A tension spring holds down the arm of a weeding tool. This part holds the spring's lower end and lets the grower choose between three preloads: 48, 33 and 18 N.

Positions are (rearward, up) from the arm's pivot, in mm:
- It lies on a plate's outer face, 12.8 mm off the tool's mid-plane, and takes M5 screws at (125.8, -96.3) and (138, -58).
- The spring works in the mid-plane. It has 1.5 N/mm and is 157.5 mm long inside its hooks when free.
- Both hooks hang on grooves 8.4 mm in diameter: the upper at (172, 2), the lower on a post held to this part by one M5 screw.
- At rest the spring leans 7 degrees, its lower end further back.
- When a stone lifts the arm fully, the spring pulls with 200 N.

It works in dust and rain. A year's need is 160.

The three preloads fix three holes. At 1.5 N/mm they mean 32, 22 and 12 mm of stretch. The distance between groove centres is free length plus stretch less 8.4 mm: 181.1, 171.1 and 161.1 mm. Laid off from the upper hook at 7 degrees, that gives a row of 5.5 mm holes 10 mm apart, the lowest at (194, -178).

A cranked flat strip joins this row to the two screws on the plate. It is laser-cut from 4.76 mm 5052, about 23 mm wide along its slanting part, with rounded inner corners.

At full swing the slanting part carries about 10 N m, or 24 MPa. The spring also pulls 15 mm to the side of the strip, which bends it flatwise by 3 N m. Beside a hole, where about 15 mm of width is left, that makes 53 MPa. This decides the thickness, and leaves a good margin for repeated kicks. Anodising protects it.

The model, in FreeCAD:

```python
"""Spring anchor."""

from math import cos, radians, sin, tan
import FreeCAD as App
import Part
from FreeCAD import Vector

T_BULKHEAD = 4.76
CLEAR = {3: 3.4, 4: 4.5, 5: 5.5, 6: 6.6, 8: 9}
TOOL_SWING = 35
STEM_X = 60
STEM_D = 8
STEM_TOP = 30
STEM_RUNS = (89, 273, 58)
STEM_BENDS = ((-14, 30), (59, 16))
STEM_STOP = 85
SPOOL_AT, SPRING_LEAN, SPRING_D, SPRING_WIRE, SPRING_COILS = (172, 2), 7, 20, 2.5, 50
SPRING_STRETCH = (32, 22, 12)  # one for each hole of the anchor; it hangs in the first
SPOOL_D = 11
SPOOL_GROOVE = (8.4, 2.65)
ANCHOR_BOLT = (138, -58)
SPRING_FREE = (SPRING_COILS + 1) * SPRING_WIRE + 2 * (SPRING_D - 2 * SPRING_WIRE)  # inside its hooks


def polar(centre, r, angle):
    return (centre[0] + r * cos(radians(angle)), centre[1] + r * sin(radians(angle)))


def outline(*points):
    """A face through corners (x, y) or (x, y, radius)."""
    spots, ends, edges = [Vector(p[0], p[1], 0) for p in points], [], []
    for k, p in enumerate(points):
        here, r = spots[k], p[2] if len(p) > 2 else 0
        a, b = (spots[k - 1] - here).normalize(), (spots[(k + 1) % len(spots)] - here).normalize()
        half = a.getAngle(b) / 2
        ends.append((here + a * (r / tan(half)), here + (a + b).normalize() * (r / sin(half) - r), here + b * (r / tan(half))) if r else (here, None, here))
    for (first, middle, last), following in zip(ends, ends[1:] + ends[:1]):
        if middle is not None:
            edges.append(Part.Arc(first, middle, last).toShape())
        if (following[0] - last).Length > 1e-6:
            edges.append(Part.LineSegment(last, following[0]).toShape())
    return Part.Face(Part.Wire(edges))


def holes(points, d):
    """Round holes through the plate."""
    return [Part.makeCylinder(d / 2, T_BULKHEAD + 2, Vector(x, y, -1)) for x, y in points]


def stop_post():
    """Place of the lower plate screw, which also holds the post that stops the tool's stem, a bent rod, at full swing."""
    heading = -90
    angle, r = STEM_BENDS[0]
    side = 90 if angle > 0 else -90
    end = polar((STEM_X, STEM_TOP), STEM_RUNS[0], heading)
    centre = polar(end, r, heading + side)
    here = polar(centre, r, heading - side + angle)
    heading += angle
    beside = polar(polar(here, STEM_STOP, heading), (STEM_D + SPOOL_D) / 2, heading + 90)
    turned = App.Rotation(Vector(0, 0, 1), TOOL_SWING).multVec(Vector(*beside, 0))
    return (turned.x, turned.y)


STOP_POST = stop_post()
ANCHOR_HOLES = [polar(SPOOL_AT, SPRING_FREE + stretch - SPOOL_GROOVE[0], SPRING_LEAN - 90) for stretch in SPRING_STRETCH]

part = outline((131, -47, 7), (112, -101, 10), (181, -162, 12), (184, -189, 7), (205, -187, 7), (200, -149, 10), (138, -93, 12), (150, -53, 7)).extrude(Vector(0, 0, T_BULKHEAD))
part = part.cut(holes([STOP_POST, ANCHOR_BOLT, *ANCHOR_HOLES], CLEAR[5]))

result = part
Part.show(result)
```
